A drone's motor stands on two flat plates, one above and one below a 16 mm arm tube. We need the block that fills the space between tube and plate and grips the tube. An identical block faces it from the other side, and a second such pair sits 43 mm along the tube.

From the tube's axis, the plate's inner face is 13.5 mm away. Two M3 screws run through plates and blocks, 11 mm either side of the axis, and pull everything together. The tube is thin-walled and may not be drilled. The mount has to hold 10 N of lift and 0.15 N m of motor torque, and must not turn on the tube. Expect vibration, rain and -10 to 40 °C. There are sixteen in a drone, 48,000 a year, so each gram and each cent counts.

Forty-eight thousand identical blocks justify a mould, and glass-filled nylon is stiff enough to clamp with. The block is 29 mm wide and only 7 mm along the tube; the second pair, 43 mm away, gives the mount its hold against tilting.

The round seat has the tube's own 8 mm radius, so it presses the thin wall over its whole arc, not along two lines. The block stops 0.3 mm short of the tube's centre line. That leaves 0.6 mm between two halves, and the screws squeeze the tube before the blocks can meet.

Screw holes start at 3.2 mm and leave 1.4 mm of wall beside the tube. A pocket 3.7 mm deep in the plate side cores out the thick crown and leaves 1.8 mm over the tube. The mould parts at the pinch face, and sides, holes and pocket have draft to release.

The model, in build123d:

```python
"""Clamp half. The tube's axis is x; the plate lies on top."""

from build123d import *

TUBE_D = 16
DRAFT = 1  # degrees; the sides take half of it, the holes 0.6 and the pocket double
CLEAR = {2.5: 2.7, 3: 3.2}  # screw holes, fine series
CLAMP_W, CLAMP_T, CLAMP_H, CLAMP_GAP = 29, 7, 27, 0.6
CLAMP_POCKET, CLAMP_POCKET_DEPTH = (15.5, 3.4), 3.7  # coring
MOUNT_PITCH = (43, 22)

low, high = CLAMP_GAP / 2, CLAMP_H / 2
with BuildPart() as clamp:
    with BuildSketch(Plane.XY.offset(low)):
        Rectangle(CLAMP_T, CLAMP_W)
    extrude(amount=high - low, taper=DRAFT / 2)
    Cylinder(TUBE_D / 2, 2 * CLAMP_T, rotation=(0, 90, 0), mode=Mode.SUBTRACT)  # seat for 16 mm tube
    with BuildSketch(Plane.XY.offset(high)):
        SlotOverall(*CLAMP_POCKET, rotation=90)
    extrude(amount=-CLAMP_POCKET_DEPTH, taper=2 * DRAFT, mode=Mode.SUBTRACT)
    with BuildSketch(), GridLocations(0, MOUNT_PITCH[1], 1, 2):
        Circle(CLEAR[3] / 2)
    extrude(amount=CLAMP_H, taper=-0.6 * DRAFT, mode=Mode.SUBTRACT)

result = clamp.part
```
